The fork ends a robot's forearm and holds its bending wrist. Datum: wrist centre, x back along the forearm, y along the bend axis.

- Neck at x = 380: an 87 mm bore, eight M5 threads on a 100 circle (40° and 73° either side of the horizontal) and a 5 mm dowel at y = 50. The neck is closed, so its screws go in from the wrist's end.
- Wrist: 88 mm wide, swings ±125° and reaches back to x = 105. When it is straight, the 5 mm pin hole in its -y side stands at x = -73, z = 0.
- Reducer at +y: 90 mm body, 115 flange seated at y = 54, twelve M4 on a 102 circle, the first 15° from x, and a 4 mm dowel at x = 51, z = 0.
- Bearing cap at -y: the same pilot and seat, six M4 on the same circle, the first 15° from x toward +z.
- Motor, 60 mm square and 126 long, lies across at x = 165 on a sliding plate with M4 screws at x = 145 and 185, z = ±44.
- Leads pass from neck to -y side. The wrist motor's socket sits there on two M4 at x = 92, z = ±24.
- A cover on each side: six M4, at x = -57, z = ±31; x = 73, z = ±63; x = 243, z = ±44.
- About 420 N m bending at the neck in the hardest start.
- 240 a year.

Two ears must hold the wrist on one line while motor and leads pass behind it. I cast the fork in one piece in A356, hollow, and bore both ears in the finished casting.

The sides are faced 132 mm apart. The gap between the ears is 93 mm at its narrowest, about 2.6 mm clear of the wrist each side, and the throat lies at x = 112, at least 7 mm behind its swing. Behind the reducer's seat only some 7 mm of metal is left, so its M4 screws go into steel inserts.

At the neck a short spigot centres the fork, and a 12 mm inner flange takes the eight screws. Eight holes in the throat, threaded for plugs, let the driver through. Under 420 N m from the worst side the most loaded screw sees 2.6 kN, well within an M5's preload.

Windows in both sides admit the motor and the leads. A lug on one ear takes a 5 mm pin that sets the wrist straight.

CAD program (FreeCAD, mm):

```python
"""Fork."""

import math

import FreeCAD as App
import Part
from FreeCAD import Vector

FOREARM = 845  # elbow to wrist centre, along the roll axis
PITCH = {3: 0.5, 4: 0.7, 5: 0.8, 6: 1.0, 8: 1.25, 10: 1.5, 12: 1.75, 16: 2.0}
CLEAR = {3: 3.4, 4: 4.5, 5: 5.5, 6: 6.6, 8: 9, 10: 11, 12: 13.5, 16: 18}
LEAD = 0.8  # lead-in of bores and spigots
PRESS = 0.02  # a bearing in its N7 seat, or a dowel in its hole, on the diameter
DRAFT = 1.5
DOWEL = {3: (3, 8), 4: (4, 10), 5: (5, 12), 6: (6, 16), 8: (8, 20), 10: (8, 20), 12: (8, 20)}  # ISO 2338, by the screws beside it


def polar(r, angle):
    return r * math.cos(math.radians(angle)), r * math.sin(math.radians(angle))


def corners(dx, dy, at=(0, 0)):
    return [(at[0] + i * dx, at[1] + j * dy) for i, j in ((1, 1), (-1, 1), (-1, -1), (1, -1))]


def facing(normal, origin):
    """The plane of a machined side. Its x is the piece's x, or on an end the piece's y."""
    z = Vector(*normal)
    x = Vector(0, 1, 0) if normal[0] else Vector(1, 0, 0)
    return App.Placement(Vector(*origin), App.Rotation(x, z.cross(x), z, "ZXY"))


def offset(plane, d):
    return plane * App.Placement(Vector(0, 0, d), App.Rotation())


def spun(outline, plane):
    """Revolves an outline of (diameter, height) about the plane's normal."""
    points = [Vector(d / 2, 0, z) for d, z in outline]
    face = Part.Face(Part.makePolygon(points + points[:1]))
    return face.revolve(Vector(0, 0, 0), Vector(0, 0, 1), 360).transformed(plane.toMatrix())


def bored(plane, *steps, over=4):
    """A stepped bore of (diameter, depth) below the plane, each step with its lead-in."""
    outline, top = [(0, over), (steps[0][0] + 2 * LEAD, over)], 0
    for d, depth in steps:
        outline += [(d + 2 * LEAD, -top), (d, -top - LEAD), (d, -depth)]
        top = depth
    return spun(outline + [(0, -top)], plane)


def drilled(plane, points, d, depth):
    down = plane.Rotation.multVec(Vector(0, 0, -1))
    return [Part.makeCylinder(d / 2, depth, plane.multVec(Vector(x, y, 0)), down) for x, y in points]


def tap_drill(size):
    return round((size - PITCH[size]) * 20 + 0.01) / 20


def tapped(plane, points, size, depth):
    """Blind threads, drilled three pitches deeper."""
    return drilled(plane, points, size, depth) + drilled(plane, points, tap_drill(size), depth + 3 * PITCH[size])


def reamed(plane, points, d, depth):
    """Blind holes, drilled 1 deeper."""
    return drilled(plane, points, d, depth) + drilled(plane, points, round(d - 0.2, 1), depth + 1)


def panel(w, h, r, at=(0, 0), z=0):
    """The outline of a rectangle with round corners."""
    arcs = [Part.makeCircle(r, Vector(x, y, z), Vector(0, 0, 1), 90 * k, 90 * k + 90)
            for k, (x, y) in enumerate(corners(w / 2 - r, h / 2 - r, at))]
    edges = []
    for a, b in zip(arcs, arcs[1:] + arcs[:1]):
        edges += [a, Part.makeLine(a.Vertexes[-1].Point, b.Vertexes[0].Point)]
    return Part.Wire(edges)


def spline(points, start, end):
    """A cubic through the points at the parameters 0, 1, 2 and so on, with these derivatives at its ends."""
    last = len(points) - 1
    q = list(points)
    for _ in range(30):
        q[0] = (points[0] * 3 + start - q[1]) * 0.5
        for i in range(1, last):
            q[i] = (points[i] * 6 - q[i - 1] - q[i + 1]) * 0.25
        q[last] = (points[last] * 3 - end - q[last - 1]) * 0.5
    poles = [points[0], points[0] + start * (1 / 3), *q[1:-1], points[last] - end * (1 / 3), points[last]]
    curve = Part.BSplineCurve()
    curve.buildFromPolesMultsKnots(poles, [4] + [1] * (last - 1) + [4], [float(k) for k in range(last + 1)], False, 3)
    return curve.toShape()


def section(x, y, z, n, slope):
    """The outline across X at x: y and z are half its width and height. n: 2 an ellipse, 3 full, 6 nearly square. Both halves lean in from the middle by slope, the draft."""
    lean = min(slope * z, 0.6 * y)
    edges = []
    for high in (z, -z):
        fine = []
        for k in range(401):
            c = math.cos(k * math.pi / 400)
            rise = abs(math.sin(k * math.pi / 400)) ** (2 / n) if 0 < k < 400 else 0
            fine.append(Vector(x, (y - lean * rise) * math.copysign(abs(c) ** (2 / n), c), high * rise))
        run = [0]
        for a, b in zip(fine, fine[1:]):
            run.append(run[-1] + (b - a).Length)
        points, i = [fine[0]], 0
        for k in range(1, 12):
            s = run[-1] * k / 12
            while run[i + 1] <= s:
                i += 1
            points.append(fine[i] + (fine[i + 1] - fine[i]) * ((s - run[i]) / (run[i + 1] - run[i])))
        points.append(fine[-1])
        pace = run[-1] / 12 / math.hypot(lean, high)
        edges.append(spline(points, Vector(0, -lean, high) * pace, Vector(0, -lean, -high) * pace))
    return Part.Wire(edges)


def rounded(row, depth):
    """Rows that close the start over depth, flat with an edge of that radius."""
    x, y, z, n = row
    out = []
    for f in (0.12, 0.2, 0.3, 0.4, 0.5, 0.6, 0.7, 0.8, 0.87, 0.93, 0.97, 0.99, 1):
        edge = depth * (1 - f)
        out.append((x + depth * (1 - math.sqrt(1 - f * f)), y - edge, z - edge, n))
    return out


def even(rows):
    """Rows at even steps, on curves that pass through the given ones and never overshoot them: a loft through uneven sections bulges."""
    steps = [math.hypot(b[0] - a[0], max(abs(b[1] - a[1]), abs(b[2] - a[2]))) for a, b in zip(rows, rows[1:])]
    rates = [[(v - u) / h for u, v in zip(a, b)] for a, b, h in zip(rows, rows[1:], steps)]
    slopes = [rates[0], *([2 * p * q / (p + q) if p * q > 0 else 0 for p, q in zip(a, b)] for a, b in zip(rates, rates[1:])), rates[-1]]
    out, count = [], min(max(round(sum(steps) / 15), 20), 40)
    for i in range(count):
        s, k = i * sum(steps) / (count - 1), 0
        while k < len(steps) - 1 and s > steps[k]:
            s, k = s - steps[k], k + 1
        t, h = s / steps[k], steps[k]
        out.append([(1 + 2 * t) * (1 - t) ** 2 * a + t * (1 - t) ** 2 * h * p + t * t * (3 - 2 * t) * b + t * t * (t - 1) * h * q
                    for a, b, p, q in zip(rows[k], rows[k + 1], slopes[k], slopes[k + 1])])
    return out


def body(rows):
    """A smooth solid along X through rows (x, half width, half height, n)."""
    rows = even(rows)
    wires = []
    for k, row in enumerate(rows):
        a, b = rows[max(k - 1, 0)], rows[min(k + 1, len(rows) - 1)]
        steep = min(math.hypot(1, abs(b[1] - a[1]) / (b[0] - a[0])), 4)
        wires.append(section(*row, math.tan(math.radians(DRAFT)) * steep))
    return Part.makeLoft(wires, True, False, False, 8)


R4_OUTPUT_Z = 52
R5_FLANGE, R5_FLANGE_T, R5_BODY = 115, 9, 90
R5_BOLTS = [polar(102 / 2, 15 + 30 * k) for k in range(12)]
R5_PIN = polar(102 / 2, 0)  # the dowel that clocks the joint, midway between two screws
SPIGOT_H = 5
BELT_5 = (3, 9, 48, 56, 162)


def belt_span(belt):
    """The distance between the pulleys at which the belt is tight."""
    pitch, _, n1, n2, teeth = belt
    free = pitch * (teeth - (n1 + n2) / 2)
    return (free + math.sqrt(free ** 2 - 2 * (pitch * (n2 - n1) / math.pi) ** 2)) / 4


def shifted(points, at):
    return [(at[0] + x, at[1] + y) for x, y in points]


ROLL_SEAT_X = -76
NECK_X = ROLL_SEAT_X - R4_OUTPUT_Z
NECK_L = 337
NECK_PILOT = 87
COLLAR_PCD = 100
COLLAR_SCREWS = [polar(COLLAR_PCD / 2, side + way * angle) for side in (0, 180) for way in (1, -1) for angle in (40, 73)]
FORK_L = FOREARM + NECK_X - NECK_L
FORK_SIDE, FORK_GAP, THROAT = 66, 46.5, 112
FORK_FLANGE, FORK_BORE, FORK_SEAT, FORK_SEAT_L = 12, 76, 113, 7  # the inner flange on the neck, and its faced back
ACCESS_THREAD = 12
INSERT_D = 6
J5_ZERO, J5_ZERO_D = (-73, 0), 5  # with the wrist straight, a pin goes through a lug of the fork into the wrist body
WRIST_SOCKET_AT = (92, 0)
WRIST_SOCKET_SCREWS = shifted([(0, -24), (0, 24)], WRIST_SOCKET_AT)
FORK_ROWS = [(-80, 95, 75, 5), (60, 95, 75, 5), (205, 93, 74, 5), (265, 80, 69, 3.8), (325, 66, 63, 2.6), (FORK_L + 8, 61, 61, 2)]
FORK_ROOM_ROWS = [(THROAT + 9, 55, 65, 5), (205, 55, 65, 5), (265, 55, 59, 3.6), (325, 55, 56, 2.5), (FORK_L - FORK_FLANGE - 2.5, 55, 55, 2)]
NOSE = [(-10, 77), (-68, 38), (-69, 0)]
SIDE_SCREWS = [(x, z * way) for x, z in ((-57, 31), (73, 63), (243, 44)) for way in (1, -1)]
R5_Y = 63  # outer face of the J5 unit's flange
M5_AT = (belt_span(BELT_5), 0)
M5_WINDOW, M5_SCREWS = panel(80, 68, 7, (M5_AT[0] + 5, 0)), corners(20, 44, M5_AT)
CABLE_WINDOW = panel(132, 70, 16, (195, 0))
FORK_FAR = facing((0, 1, 0), (0, FORK_SIDE, 0))
FORK_NEAR = facing((0, -1, 0), (0, -FORK_SIDE, 0))
FORK_BACK = facing((1, 0, 0), (FORK_L, 0, 0))
THROAT_FACE = facing((-1, 0, 0), (THROAT, 0, 0))
FORK_SPIGOT_D = NECK_PILOT - 0.12  # milled, so with more play than a turned spigot
FORK_SPIGOT = [(FORK_SPIGOT_D, 0), (FORK_SPIGOT_D, SPIGOT_H - LEAD), (FORK_SPIGOT_D - 2 * LEAD, SPIGOT_H), (0, SPIGOT_H)]


def side_prism(points, y, width):
    """Extrudes an outline of (x, z) from y along Y."""
    points = [Vector(x, y, z) for x, z in points]
    return Part.Face(Part.makePolygon(points + points[:1])).extrude(Vector(0, width, 0))


def fork_skin():
    profile = [(FORK_L + 20, 90), (10, 90), *NOSE, *((x, -z) for x, z in NOSE[1::-1]), (10, -90), (FORK_L + 20, -90)]
    skin = body(FORK_ROWS).common(side_prism(profile, -FORK_SIDE, 2 * FORK_SIDE))

    # the lug for the pin
    x0, x1 = J5_ZERO[0] - 7, J5_ZERO[0] + 17
    lean = 7 * math.tan(math.radians(DRAFT))
    lug = side_prism([(x0, 0), (x0 + lean, 7), (x1, 7), (x1, -7), (x0 + lean, -7)], -FORK_SIDE, FORK_SIDE - FORK_GAP + 2)
    lug = lug.makeFillet(2, [e for e in lug.Edges if e.CenterOfMass.x < x0 + 1 and abs(e.CenterOfMass.z) > 6])
    skin = skin.fuse(lug).removeSplitter()

    # the gap narrows from both sides to the middle
    w, h, r, at = THROAT + 124, 2 * FORK_GAP + 5, 6, (THROAT / 2 - 60, 0)
    lean = 90 * math.tan(math.radians(DRAFT))
    for way in (1, -1):
        gap = Part.makeLoft([panel(w, h, r, at, way * 90), panel(w - 2 * lean, h - 2 * lean, r - lean, at)], True, True)
        skin = skin.cut(gap)
    return skin


def fork_rooms():
    window = Part.Face(CABLE_WINDOW).extrude(Vector(0, 0, 60))
    return [
        body(rounded(FORK_ROOM_ROWS[0], 8) + FORK_ROOM_ROWS[1:]),
        window.transformed(facing((0, -1, 0), (0, -40, 0)).toMatrix()),
        Part.makeCylinder(FORK_BORE / 2, FORK_FLANGE + 8 + 45, Vector(FORK_L - FORK_FLANGE - 8, 0, 0), Vector(1, 0, 0)),
    ]


fork = fork_skin()
for room in fork_rooms():
    fork = fork.cut(room)
seat = FORK_SIDE - R5_Y + R5_FLANGE_T
for side, every, thread in ((FORK_FAR, 1, INSERT_D), (FORK_NEAR, 2, 4)):
    fork = fork.cut(bored(side, (R5_FLANGE + 1, seat), (R5_BODY, 24)))
    fork = fork.cut(drilled(offset(side, -seat), R5_BOLTS[::every], thread, 12))
    fork = fork.cut(tapped(side, SIDE_SCREWS, 4, 9))
fork = fork.cut(drilled(offset(FORK_FAR, -seat), [R5_PIN], DOWEL[4][0], 12))
fork = fork.cut(Part.Face(M5_WINDOW).extrude(Vector(0, 0, -20)).transformed(FORK_FAR.toMatrix()))
fork = fork.cut(drilled(FORK_FAR, M5_SCREWS, 4, 16))
fork = fork.cut(tapped(FORK_NEAR, WRIST_SOCKET_SCREWS, 4, 10))
fork = fork.cut(drilled(FORK_NEAR, [J5_ZERO], J5_ZERO_D, 24))
# on the neck
fork = fork.cut(spun([(0, 20), (140, 20), (140, 0), *FORK_SPIGOT], FORK_BACK))
fork = fork.cut(drilled(offset(FORK_BACK, -FORK_FLANGE), [(0, 0)], FORK_SEAT, FORK_SEAT_L))
fork = fork.cut(drilled(FORK_BACK, COLLAR_SCREWS, CLEAR[5], FORK_FLANGE))
dowel_d, dowel_l = DOWEL[5]
fork = fork.cut(reamed(FORK_BACK, [polar(COLLAR_PCD / 2, 0)], dowel_d - PRESS, dowel_l / 2 + 1))
fork = fork.cut(drilled(offset(THROAT_FACE, 4), COLLAR_SCREWS, ACCESS_THREAD, 16))

result = fork.removeSplitter()
Part.show(result)
```
